This hub carries the main wheel of a light unmanned aeroplane on a 5 mm axle, between fork arms 22 mm apart. Measured from its middle plane, it holds two 5 × 16 × 5 mm ball bearings with their outer faces at ±7 mm and a 4 mm spacer between their inner rings; outside it takes a 90 × 19 mm foam-rubber tyre, whose inside is 66 mm across with a central foot 10 mm wide that reaches down to 60 mm. A hard crosswind landing on a paved runway puts 245 N upward and 82 N sideways on the tyre, every gram counts, and four are needed a year.

The side load acts at the tyre's 45 mm radius and makes 3.7 N m. On bearings 9 mm apart that is 410 N each, plus half the upward load: about 533 N on a 16 × 5 mm seat, or 6.7 MPa. Aluminium 6061-T6 bears that easily.

The hub is turned from bar, 66 mm across and 14 mm wide. Each bearing has a 15.99 mm seat, a light press, against a shoulder left by the 15 mm through bore. A 0.3 mm chamfer leads the bearing in. The tyre's foot sits in a groove 10 mm wide and 3 mm deep, between 2 mm flanges that stop it rolling off sideways.

Six 14 mm holes on a 35.6 mm circle take out about 35 g. They leave 2.8 mm to the bearing seats, 3.8 mm between holes and 5.2 mm under the groove. The two seats are cut in separate chuckings, so the second must be trued to the first.

The model, in build123d:

```python
"""Main hub."""

from collections import namedtuple
from build123d import *

Tube = namedtuple("Tube", "d bore")
Gear = namedtuple("Gear", "wheel tyre rim hub bearing axle arm leg spigot pin")
MAIN_GEAR = Gear(wheel=90, tyre=19, rim=66, hub=14, bearing=(5, 16, 5), axle=5, arm=4, leg=Tube(20, 18), spigot=24, pin=4)  # bearings 625
SEAT_PRESS = 0.01  # N7 seats of the wheel bearings
BEAD = 3
FLANGE = 2
OVER = Rot(180, 0, 0)


def spun(profile):
    """A body of revolution about z through (r, z); (r, z, radius) is reached by an arc."""
    with BuildPart() as part:
        with BuildSketch(Plane.XZ):
            with BuildLine():
                for a, b in zip(profile, profile[1:] + profile[:1]):
                    RadiusArc(a[:2], b[:2], b[2]) if len(b) > 2 else Line(a[:2], b)
            make_face()
        revolve(axis=Axis.Z)
    return part.part


def tube(size, length):
    with BuildPart() as part:
        with BuildSketch():
            Circle(size.d / 2)
            Circle(size.bore / 2, mode=Mode.SUBTRACT)
        extrude(amount=length)
    return part.part


def hub_windows(gear):
    """Circle and size of the six lightening holes."""
    return round(gear.rim * 0.27, 1), round(gear.rim * 0.21)


gear = MAIN_GEAR

_, outside, width = gear.bearing
seat = (outside - SEAT_PRESS) / 2
with BuildPart() as part:
    Cylinder(gear.rim / 2, gear.hub)
    with Locations((0, 0, FLANGE - gear.hub / 2)):
        add(tube(Tube(gear.wheel, gear.rim - 2 * BEAD), gear.hub - 2 * FLANGE), mode=Mode.SUBTRACT)
    Hole(outside / 2 - 0.5, gear.hub)
    with Locations(*[turn * Pos(0, 0, gear.hub / 2) for turn in (Location(), OVER)]):
        add(spun([(0, 0), (seat + 0.3, 0), (seat, -0.3), (seat, -width), (0, -width)]), mode=Mode.SUBTRACT)
    with PolarLocations(hub_windows(gear)[0], 6):
        Hole(hub_windows(gear)[1] / 2, gear.hub)

result = part.part
```
